The first gear after the motor in a toy's lifting gearbox takes its motion from a worm and hands it on to a spur gear. It turns at about 360 rpm on a fixed 1.5 mm steel pin and passes on some 1 mN·m. The worm has a single start, module 0.5 and a pitch diameter of 5 mm, where its grooves are 0.1 mm wider than half the pitch; its axis crosses 8 mm from the pin. Distances along the pin are from the gearbox cover's inner face: the worm's axis is at 5.1 mm, the spur gear (28 teeth, module 0.5, shift -0.5, 8.95 mm away) at 0.2 to 1.7 mm, and a boss ends the room at 5.65 mm. Another gear sweeps close to the pin from 2.0 to 3.5 mm, and a third one beyond 6.1 mm. 200,000 a year are required.

A centre distance of 8 mm with this worm gives 22 teeth, and 8.95 mm to the 28-tooth gear gives an 8-tooth pinion. I mould both as one piece in acetal, which runs well on steel.

Along the pin, the large teeth have to stay beyond the gear that ends at 3.5 mm and still meet the worm at 5.1 mm. They run from 4.2 to 5.5 mm, and the pinion fills the length before them. The teeth are straight, so the gear leaves the mould in one pull. The worm's lead angle of 5.7° puts them 0.13 mm out of line across the 1.3 mm width, which the play between the teeth takes up. A much wider wheel would bind.

Eight plain teeth would be badly undercut, so the pinion has a shift of 0.5. Its tips are cut back to 5.24 mm across, because at full height they would run to a point. The 1.6 mm hole turns freely on the pin.

CAD program (build123d, mm):

```python
"""Worm wheel, drawn from the pinion's free end, which lies 0.15 mm from the gearbox cover's inner face."""

import math
from build123d import *

lead_in = 0.3  # chamfer at the mouth of a bore and on the point of a pin
thin_pin = 1.5
module, pressure_angle, backlash = 0.5, 20, 0.1
gear_bore = thin_pin + 0.1
pinion_teeth, pinion_shift = 8, 0.5
swivel_pinion_teeth = 10
pinion_tips = {pinion_teeth: 2.62, swivel_pinion_teeth: 3.12}
worm_wheel_teeth = 22
worm_wheel_disc = (4.05, 5.35)  # the large teeth, clear of the gear that ends 3.5 mm from the cover and of the one beyond 6.1 mm
ADD, CUT, ASIDE = Mode.ADD, Mode.SUBTRACT, Mode.PRIVATE


def put(solid, mode=ADD, twin=False):
    """Adds a feature to the piece or cuts it, with its mirror image if it has a twin."""
    if mode != ASIDE:
        add([solid, solid.mirror(Plane.YZ)] if twin else solid, mode=mode)
    return solid


def pad(outline, start, end, lean=0, on=Plane.XY, mode=ADD, twin=False):
    """An outline or sketch extruded from start to end; it narrows toward the end by the draft angle lean."""
    with BuildPart(mode=ASIDE) as feature:
        with BuildSketch(on.offset(start)):
            Polygon(*outline, align=None) if isinstance(outline, list) else add(outline)
        extrude(amount=end - start, dir=on.z_dir)
        if lean:
            sides = feature.faces().filter_by(lambda face: abs(face.normal_at().dot(on.z_dir)) < 0.5)
            draft(sides, on.offset(start), math.copysign(1, end - start) * lean)
    return put(feature.part, mode, twin)


def post(at, d, start, end, lean=0, on=Plane.XY, mode=ADD, twin=False):
    """A round boss or hole from start to end; it narrows toward the end by the draft angle lean."""
    height = abs(end - start)
    seat = Plane(on.from_local_coords((*at, start)), on.x_dir, on.z_dir * (end - start))
    tip = d / 2 - height * math.tan(math.radians(lean))
    return put(Solid.make_cone(d / 2, tip, height, seat) if lean else Solid.make_cylinder(d / 2, height, seat), mode, twin)


def bore(at, d, mouth, end, on=Plane.XY, twin=False):
    """A hole from its mouth to its end, with a lead-in."""
    post(at, d, mouth, end, on=on, mode=CUT, twin=twin)
    post(at, d + 2 * lead_in, mouth, mouth + math.copysign(lead_in, end - mouth), 45, on, CUT, twin)


def tooth_angle(teeth, shift, radius):
    """Half the angle that an involute tooth fills at a radius."""
    pressure = math.radians(pressure_angle)
    roll = math.acos(min(1, module * teeth / 2 * math.cos(pressure) / radius))
    return (math.pi / 2 + 2 * shift * math.tan(pressure)) / teeth + math.tan(pressure) - pressure - math.tan(roll) + roll


def tip_radius(teeth, shift):
    return pinion_tips.get(teeth, module * (teeth / 2 + 1 + shift))


def root_radius(teeth, shift):
    return module * (teeth / 2 - 1.25 + shift)


def spur(teeth, shift=-pinion_shift, thinning=backlash / 2):
    """The sketch of a spur gear, with a tooth on +x."""
    root, tip = root_radius(teeth, shift), tip_radius(teeth, shift)
    start = max(root, module * teeth / 2 * math.cos(math.radians(pressure_angle)))
    half = lambda r: tooth_angle(teeth, shift, r) - thinning / (module * teeth)
    flank = [(r * math.cos(half(r)), r * math.sin(half(r))) for r in (start, (start + tip) / 2, tip)]
    other = [(x, -y) for x, y in flank]
    foot = (0.9 * root * math.cos(half(start)), 0.9 * root * math.sin(half(start)))
    with BuildSketch(mode=ASIDE) as tooth:
        with BuildLine():
            ThreePointArc(*flank)
            Line(flank[2], other[2])
            ThreePointArc(*other)
            Polyline(other[0], (foot[0], -foot[1]), foot, flank[0])
        make_face()
    with BuildSketch(mode=ASIDE) as gear:
        Circle(root)
        with PolarLocations(0, teeth):
            add(tooth.sketch)
    return gear.sketch


def pinion():
    return spur(pinion_teeth, pinion_shift)


with BuildPart() as gear:
    pad(pinion(), 0, worm_wheel_disc[0])
    pad(spur(worm_wheel_teeth, 0), *worm_wheel_disc)
    bore((0, 0), gear_bore, 0, worm_wheel_disc[1])

result = gear.part
```
